This piece carries the left rail of a printer's moving beam inside a welded steel cabinet at 70 °C. Datum: middle of the rail's seat, x towards the cabinet's middle, y rearward, z up.

The 760 mm rail has M4 screws every 60 mm, and two 4 mm dowels at x = −9.5, y = ±300. A belt idler takes M5 at x = ±25, y = −415; a shaft housing is screwed from below by M5 at y = 412 and 436. Two columns rise from below with tabs 4 x 30 at x = −32, y = −177 and 160. A cover strip takes six M4 on a face at x = 53, z = −20, every 108 mm from y = −329. The cabinet wall is at x = −82, the front at y = −429, the rear at 454. A cross wall passes beneath at y = 304, and behind it a shelf begins at x = 40. The beam puts up to 56 N on the rail. We build 200 a year.

The rail needs one continuous seat from front to rear that is part of the welded cabinet, so this is 4 mm mild steel, laser-cut and folded once. The 4 mm gives the M4 rail screws and M5 idler screws enough thread without nuts.

The top spans 135 mm from the wall to the cover strip's face. Its free edge folds down 30 mm, which stiffens it and provides the face for the six cover screws. That lip stops at y = 300, 4 mm short of the cross wall. Behind it the sheet runs on flat to the rear and narrows to meet the shelf.

Slots of 4.2 x 30.2 take the columns' tabs and place them for welding. The holes for the rail and its dowels are drilled in a jig after welding, so weld distortion does not reach them. The dowel holes are then reamed to 3.97 for a press fit, and the rail lies against the dowels. The seat is left uncoated.

The model, in build123d:

```python
"""Left ledge. Origin on the floor, under the cabinet's middle; the middle of the rail's seat is at (-438, -14, 938)."""

import math
from functools import cache
from build123d import *

T = 1  # skins, liners, covers; the inside bend radius is one thickness throughout
LINER_X = 520
FRONT_Y = -444
LINER_Y = 440
BULKHEAD_Y = 290
XC = -24  # the gantry's middle lies left of the cabinet's, to leave room for the Y chain
LEDGE_Z = 938
LEDGE_T = 4
LEDGE_IN = 360
SEAM = 374
FASCIA_HOLES = [(197 - 108 * k, LEDGE_Z - 20) for k in range(6)]
SMALL = 20
LARGE = 50
LEDGE_WAY = (468, 372)
LEDGE_PORT = (505, -400)
RAIL_W = 15
RAIL_PITCH = 60
XY_RAIL = 760
PIN_D, PIN_SEAT, RAIL_PINS = 4, 3.97, (-300, 300)  # dowels and their reamed holes; the left rail lies against two
RAIL_U = 414
Y_RAIL_Y = -14
SHAFT_Y = 410
IDLER_Y = -419
HOUSING_HOLES = (-12, 12)
FORK_HOLES = [(-25, -10), (25, -10)]
CHAIN_H = 20
TROUGH_HOLES = [(438, y) for y in (-360, -20, 320)]
Y_CHAIN = dict(width=45, radius=70, lower=423, upper=295)
Y_LOOP = (468, -93, LEDGE_Z + T + CHAIN_H / 2 + Y_CHAIN["radius"])
CHAIN_HOLES = (-12, 12)
TOWER_U = 384
TOWERS_Y = (-191, 146)
WEB_X = 60
UPRIGHT_T = 4
TAB_W = 30
CLEAR = {2: 2.4, 3: 3.4, 4: 4.5, 5: 5.5, 6: 6.6}
CUT = Mode.SUBTRACT


def level(z):
    """Sketch plane (x, y), facing up."""
    return Plane.XY.offset(z)


def facing(y):
    """Sketch plane (x, z), facing the front."""
    return Plane.XZ.offset(-y)


def beside(x):
    """Sketch plane (y, z), facing right."""
    return Plane.YZ.offset(x)


def about(centre, spots):
    return [(centre[0] + a, centre[1] + b) for a, b in spots]


def polygon(corners, mode=Mode.ADD):
    """A closed outline through (x, y) or (x, y, corner radius)."""
    points, marks = [Vector(c[0], c[1]) for c in corners], []
    for k, (p, corner) in enumerate(zip(points, corners)):
        if len(corner) > 2 and corner[2]:
            back, on = (points[k - 1] - p).normalized(), (points[(k + 1) % len(points)] - p).normalized()
            half = math.acos(back.dot(on)) / 2
            reach, sag = corner[2] / math.tan(half), corner[2] / math.sin(half) - corner[2]
            marks.append((p + back * reach, p + (back + on).normalized() * sag, p + on * reach))
        else:
            marks.append((p,))
    edges = [Edge.make_three_point_arc(*m) for m in marks if len(m) == 3]
    edges += [Edge.make_line(a[-1], b[0]) for a, b in zip(marks, marks[1:] + marks[:1]) if (a[-1] - b[0]).length > 1e-6]
    face = Face(Wire(edges))
    add(face if face.normal_at().Z > 0 else -face, mode=mode)


def shifted(corners, by, closed=True):
    """The same outline, moved to the left of its direction of travel."""
    points, out = [Vector(c[0], c[1]) for c in corners], []
    for k, p in enumerate(points):
        a, b = p - points[k - 1], points[(k + 1) % len(points)] - p
        a, b = (b, b) if not closed and k == 0 else (a, a) if not closed and k == len(points) - 1 else (a, b)
        a, b = a.normalized(), b.normalized()
        q = p + Vector(-a.Y - b.Y, a.X + b.X) * (by / (1 + a.dot(b)))
        radius = corners[k][2] - math.copysign(1, a.cross(b).Z) * by if len(corners[k]) > 2 else 0
        out.append((q.X, q.Y, radius))
    return out


def folded(line, t):
    """The section of a folded sheet: one face follows the line, and the thickness t lies to its left."""
    turns = [(Vector(*b) - Vector(*a)).cross(Vector(*c) - Vector(*b)).Z for a, b, c in zip(line, line[1:], line[2:])]
    face = [line[0], *((*p, 2 * t if turn > 0 else t) for p, turn in zip(line[1:], turns)), line[-1]]
    polygon(face + shifted(face, t, closed=False)[::-1])


def bosses(plane, spots, d, height, mode=Mode.ADD):
    """Cylinders that stand on the plane."""
    with Locations(plane), Locations(*spots):
        Cylinder(d / 2, abs(height), align=(Align.CENTER, Align.CENTER, Align.MIN if height > 0 else Align.MAX), mode=mode)


def holes(plane, spots, d, depth):
    """Holes that sink from the plane, against its normal."""
    bosses(plane, spots, d, -depth, CUT)


def rail_holes(length):
    count = int((length - 20) // RAIL_PITCH) + 1
    return [(k - (count - 1) / 2) * RAIL_PITCH for k in range(count)]


def tab_slots(sides):
    """Slots that take the uprights' tabs, so that the towers are welded where the laser put them."""
    for s, y in TOWERS:
        if s in sides:
            with Locations((XC + s * (TOWER_U + WEB_X + UPRIGHT_T / 2), y)):
                Rectangle(UPRIGHT_T + 0.2, TAB_W + 0.2)


TOWERS = [(s, y) for s in (-1, 1) for y in TOWERS_Y]
Y_RAIL_PINS = [(XC - RAIL_U - (RAIL_W + PIN_D) / 2, Y_RAIL_Y + a) for a in RAIL_PINS]
Y_CHAIN_HOLES = [(Y_LOOP[0] + a, Y_LOOP[1] + Y_CHAIN["lower"] - 10) for a in CHAIN_HOLES]


def ledge(side):
    """Carries a Y rail from the front wall to the rear one, on a seat that is left bare."""
    inner, wall, rail, top = XC + side * (LEDGE_IN + T), side * LINER_X, XC + side * RAIL_U, level(LEDGE_Z)
    with BuildPart() as p:
        with BuildSketch(facing(BULKHEAD_Y - 4)):
            folded([(wall, LEDGE_Z), (inner, LEDGE_Z), (inner, LEDGE_Z - 30)][::side], LEDGE_T)
        extrude(amount=BULKHEAD_Y - 4 - FRONT_Y - T)
        with BuildSketch(top):
            polygon([(XC + side * SEAM, BULKHEAD_Y - 4), (wall, BULKHEAD_Y - 4), (wall, LINER_Y, 4), (XC + side * SEAM, LINER_Y)])
        extrude(amount=-LEDGE_T)
        with BuildSketch(top):
            tab_slots((side,))
        extrude(amount=-LEDGE_T, mode=CUT)
        holes(top, [(rail, Y_RAIL_Y + a) for a in rail_holes(XY_RAIL)], 4, LEDGE_T)
        holes(top, [(rail, SHAFT_Y + a) for a in HOUSING_HOLES], CLEAR[5], LEDGE_T)
        holes(top, about((rail, IDLER_Y), FORK_HOLES), 5, LEDGE_T)
        holes(beside(inner), FASCIA_HOLES, 4, -side * LEDGE_T)
        if side > 0:
            holes(top, [LEDGE_WAY], LARGE, LEDGE_T)
            holes(top, [LEDGE_PORT], SMALL, LEDGE_T)
            holes(top, Y_CHAIN_HOLES + TROUGH_HOLES, 3, LEDGE_T)
        else:
            holes(top, Y_RAIL_PINS, PIN_SEAT, LEDGE_T)  # the right rail is set parallel by running the beam along it
    return p.part


@cache
def make_left_ledge():
    return ledge(-1)


result = make_left_ledge()
```
